- The last pinion of a servo, driving the output wheel at 42:13.
- Output wheel: 42 teeth, module 0.4, 20 degrees, profile shift -0.4, thinned by 0.015, steel; axis 11.0 away.
- Heights from the face on which this pinion rests: output teeth 0.1 to 3.6; a fixed face above at 6.5, to which 0.2 of end play is wanted.
- It is turned by a steel wheel, 2 mm thick with a 4.00 bore, which lies at 4.1 to 6.1.
- It runs greased on a standing, ground 2 mm pin at up to 270 rpm.
- Torque at stall: 0.337 N m, either way.
- 20,000 pieces a year.

As the last pinion, this one is heavily loaded: 0.337 N m at a pitch radius of 2.6 is 130 N. On 3.5 mm of face at module 0.4 that gives about 265 MPa at the tooth root. It is 42CrMo4, turned and hobbed, then hardened and ground.

It has 13 teeth, shifted out by 0.4 to pair with the wheel, and 6.32 over the tips. The teeth are 4.1 long, so they cover the output wheel's whole face. Above them is a shank of 4.02, 0.02 tight in the driving wheel. The shank is thinner than the 4.52 root, so the hob runs out over it; teeth cut in one piece with the wheel would leave it nowhere to go.

The shank is 2.2 long and stands 0.2 proud of the wheel as a thrust face. Total length is 6.3. The bore is 2.02, to allow for the press closing it slightly, with lead-ins at both ends.

The model, in FreeCAD:

```python
"""Third pinion, drawn upside down: z = 0 is the shank's free end, 6.3 above the face on which the pinion rests, and z runs down to that face."""

import FreeCAD as App
import Part
from FreeCAD import Vector
from math import acos, cos, degrees, pi, radians, sin, tan

STAGE_4 = (0.4, 13, 0.015)  # module, pinion teeth, backlash
PRESSURE = 20
SHIFT = 0.4
FACE_2 = 1.2
FACE_3 = 2
FACE_GAP = 0.5
Z_WHEEL_2 = 26.4
Z_WHEEL_3 = 32.2
THRUST = 0.2
PRESS = 0.02
LEAD_IN, SMALL_LEAD, EDGE = 0.3, 0.2, 0.1  # chamfers: of a fit, of one in a thin wall, of a broken edge
GEAR_BORE = 2.02  # the wheel's press closes it to 2.01
BIG_SHANK_D = 4
Z_PINION_3 = Z_WHEEL_2 + FACE_2 + FACE_GAP
Z_GEAR_TOP = Z_WHEEL_3 + FACE_3 + THRUST
PINION_3 = (STAGE_4, Z_GEAR_TOP - Z_PINION_3, BIG_SHANK_D + PRESS, FACE_3 + THRUST)


def tip_d(module, teeth, shift):
    return module * (teeth + 2 + 2 * shift)


def involute(a):
    return tan(a) - a


def polar(r, a):
    return Vector(r * cos(a), r * sin(a), 0)


def spline(points):
    curve = Part.BSplineCurve()
    curve.interpolate(points)
    return curve.toShape()


def toothed(module, teeth, shift, backlash):
    """Outline of an involute gear with a tooth on +x and its root inside the base circle."""
    angle = radians(PRESSURE)
    base, tip = module * teeth / 2 * cos(angle), tip_d(module, teeth, shift) / 2
    root = tip - 2.25 * module
    half = (pi / 2 + 2 * shift * tan(angle) - backlash / module) / teeth + involute(angle)
    radii = [base + (tip - base) * k / 4 for k in range(5)]
    flank = [(r, half - involute(acos(base / r))) for r in radii]
    pitch, foot, crest = 2 * pi / teeth, flank[0][1], flank[-1][1]
    tooth = [
        Part.LineSegment(polar(root, -foot), polar(base, -foot)).toShape(),
        spline([polar(r, -a) for r, a in flank]),
        Part.Arc(polar(tip, -crest), polar(tip, 0), polar(tip, crest)).toShape(),
        spline([polar(r, a) for r, a in reversed(flank)]),
        Part.LineSegment(polar(base, foot), polar(root, foot)).toShape(),
        Part.Arc(polar(root, foot), polar(root, pitch / 2), polar(root, pitch - foot)).toShape(),
    ]
    edges = [edge.rotated(Vector(0, 0, 0), Vector(0, 0, 1), degrees(k * pitch)) for k in range(teeth) for edge in tooth]
    return Part.Face(Part.Wire(edges))


def pinion(stage, length, shank, shank_l):
    """The shank starts at z = 0, and the teeth stand above it. The bore has a lead-in at each end."""
    module, teeth, backlash = stage
    outline = toothed(module, teeth, SHIFT, backlash)
    outline.translate(Vector(0, 0, shank_l))
    part = outline.extrude(Vector(0, 0, length - shank_l))

    r = shank / 2
    part = part.multiFuse([
        Part.makeCone(r - EDGE, r, EDGE),
        Part.makeCylinder(r, shank_l - EDGE, Vector(0, 0, EDGE)),
    ]).removeSplitter()

    bore = GEAR_BORE / 2
    part = part.cut(Part.makeCylinder(bore, length))
    part = part.cut(Part.makeCone(bore + SMALL_LEAD, bore, SMALL_LEAD))
    part = part.cut(Part.makeCone(bore, bore + LEAD_IN, LEAD_IN, Vector(0, 0, length - LEAD_IN)))
    return part.removeSplitter()


result = pinion(*PINION_3)
Part.show(result)
```
